- Houses and guides a sprung locking pin on the jaw of a rack support.
- Datum: z along the pin, from the jaw's outer face toward the knob.
- The jaw is hardened, 3 mm thick (z = -3 to 0), and tapped M10 x 0.75. A loose ring, 10.05 mm bore and 1.5 mm long, lies between jaw and barrel.
- Pin: 6.45 mm body, leaving at z = -3; 4.45 mm stem toward the knob. When pulled, a step on it must be stopped at z = 10.5.
- Spring: 6.3 mm outside, seated at z = 10.5.
- Knob: comes to rest at z = 11.5; its underside has a recess 9 mm wide and 1.4 mm deep.
- The pin carries 1.55 kN sideways, up to 2.7 mm outside the barrel's mouth.
- Tightened to 5 N m with a 10 mm spanner.
- Damp; 4,000 a year.

The side load tries to tilt the pin, so the barrel guides it at two places far apart: a 6.5 mm bore at the mouth and a 4.5 mm hole in the floor. Each leaves 0.05 mm of play. Both are bored in one chucking, which keeps them in line. The 1 mm floor also seats the spring and stops the pin's step.

The part is turned from stainless 303, which cuts cleanly and resists damp. The thread needs a relief at its shoulder. I place this inside the loose ring, from z = 0.3 to 1.5, so that thread fills the jaw's 3 mm, less a 0.5 mm lead-in chamfer. The wall at the relief is 1.25 mm.

The body is 11.5 mm across, with two milled flats for the 10 mm spanner. An 8.5 mm spigot reaches 1.4 mm into the knob's recess, and the knob lands on its end.

The model, in CadQuery:

```python
"""Barrel."""

import cadquery as cq

JAW_T = 3
BARREL_D, BARREL_L, BARREL_AF, FLATS_Z = 11.5, 10, 10, 2.5
THREAD_D = 10
UNDERCUT_D = 9
UNDERCUT_W = 1.2
COLLAR_L = 1.5
SPIGOT_D, SPIGOT_L = 8.5, 1.5  # the barrel reaches on into the knob
BORE_D = 6.5
FLOOR_T = 1
FLOOR_HOLE = 4.5
TOP_Z = BARREL_L + SPIGOT_L
FLOOR_Z = TOP_Z - FLOOR_T


def turned(*profile):
    """A round piece from its half section, as (diameter, z)."""
    return (
        cq.Workplane("XZ")
        .polyline([(d / 2, z) for d, z in profile])
        .close()
        .revolve(360, (0, 0, 0), (0, 1, 0))
    )


barrel = turned(
    (BORE_D, -JAW_T),
    (UNDERCUT_D, -JAW_T),
    (THREAD_D, -JAW_T + (THREAD_D - UNDERCUT_D) / 2),
    (THREAD_D, COLLAR_L - UNDERCUT_W),
    (UNDERCUT_D, COLLAR_L - UNDERCUT_W),
    (UNDERCUT_D, COLLAR_L),
    (BARREL_D, COLLAR_L),
    (BARREL_D, BARREL_L),
    (SPIGOT_D, BARREL_L),
    (SPIGOT_D, TOP_Z),
    (FLOOR_HOLE, TOP_Z),
    (FLOOR_HOLE, FLOOR_Z),
    (BORE_D, FLOOR_Z),
)

# spanner flats
flats = (
    cq.Workplane("XY", origin=(0, 0, FLATS_Z))
    .pushPoints([(0, side * (BARREL_AF + BARREL_D) / 2) for side in (1, -1)])
    .box(BARREL_D, BARREL_D, BARREL_L, centered=(True, True, False))
)

result = barrel.cut(flats)
```
